A robot's lifting column is a box, 204 mm deep and 176 mm wide outside, that slides up and down through a rubber seal in the cabinet's top. Design the wall that closes its rear.

Requirements, measured from the middle of the wall's lower edge:
- It stands between a shelf and a cap 404 mm apart.
- It lies against the rear ends of two side walls, each 15 mm thick and centred 80.5 mm either side. They have M5 threads at heights 24, 104 and 184 mm.
- The outer face passes the seal's lip from height 8 to 318 mm, so nothing may stand out from it there.
- The edge of the cabinet's opening is 10.5 mm behind the side walls' ends.
- The column takes up to 630 N m of twist when the arm it carries crashes into the end of its swing.
- Indoor press shop with oil mist; 300 a year.

Twist hardly loads this wall. Where it is screwed on, it closes a box with about 31,600 mm² inside the wall centres. That carries 630,000 / (2 × 31,600) = 10 N per mm, which is about 1.2 MPa in 8 mm of aluminium.

The screws settle the thickness. The seal's lip must not meet a head, so each M5 cap head is sunk 5.4 mm, and 8 mm leaves 2.6 mm under it to clamp. A 5 mm plate would leave nothing.

The piece is a plain 176 × 403.5 mm plate of 6061-T6, flush with the side walls' outer faces. It is milled in two set-ups, which gives square ends and a smooth face for the seal. The six holes are 5.5 mm, so the wall settles on the side walls before it is tightened. Its upper half has no screws.

The cap must seat on the side walls alone, so this wall ends 0.5 mm under it. A wall of the gap's full 404 mm would have no play: if it came out even 0.1 mm taller than the side walls, the cap would rest on it and not on them.

The part in build123d (millimetres):

```python
"""Column back. The origin is the middle of the outer face's lower edge; y is height, and z, here called UP, points out to the rear."""

from build123d import *

UP = (0, 0, 1)
SIDES = (-1, 1)
CLEAR = {3: 3.4, 4: 4.5, 5: 5.5, 6: 6.6, 8: 9, 10: 11}
RECESS = {3: 6, 4: 8, 5: 9.5, 6: 11, 8: 14.5}  # counterbore across
SINK = {3: 3.4, 4: 4.4, 5: 5.4, 6: 6.5, 8: 8.5}  # counterbore deep
CARRIAGE_TOP = 371
COL_W = 176
COL_TOP = 806
CAP_T = 16
SHELF_T = 15
COL_Z = CARRIAGE_TOP + SHELF_T
CAP_Z = COL_TOP - CAP_T
COL_H = CAP_Z - COL_Z
SIDE_T, FACE_T = 15, 8
FACE_GAP = 0.5  # under the cap, so that the cap seats on the side walls alone
SIDE_Y = (COL_W - SIDE_T) / 2
FACE_SCREW_H = (24, 104, 184)
HIGH = (Align.CENTER, Align.CENTER, Align.MAX)


def at_z(z, points):
    return [(x, y, z) for x, y in points]


def spots(points, way, sink=0, on=Location()):
    """Places whose z points along way, sunk below the points."""
    return [on * Plane(origin=Vector(p) - Vector(way) * sink, z_dir=way).location for p in points]


def slab(xs, ys, zs, mode=Mode.ADD):
    with Locations((sum(xs) / 2, sum(ys) / 2, sum(zs) / 2)):
        Box(abs(xs[1] - xs[0]), abs(ys[1] - ys[0]), abs(zs[1] - zs[0]), mode=mode)


def both(size):
    return -size / 2, size / 2


def drilled(points, way, d, depth):
    with Locations(*spots(points, way)):
        Cylinder(d / 2, depth, align=HIGH, mode=Mode.SUBTRACT)


def counterbored(points, way, m, length, sink=None):
    drilled(points, way, CLEAR[m], length)
    drilled(points, way, RECESS[m], sink or SINK[m])


FACE_SCREWS = [(side * SIDE_Y, h) for side in SIDES for h in FACE_SCREW_H]


def column_face():
    slab(both(COL_W), (0, COL_H - FACE_GAP), (-FACE_T, 0))
    counterbored(at_z(0, FACE_SCREWS), UP, 5, FACE_T)


with BuildPart() as back:
    column_face()

result = back.part
```
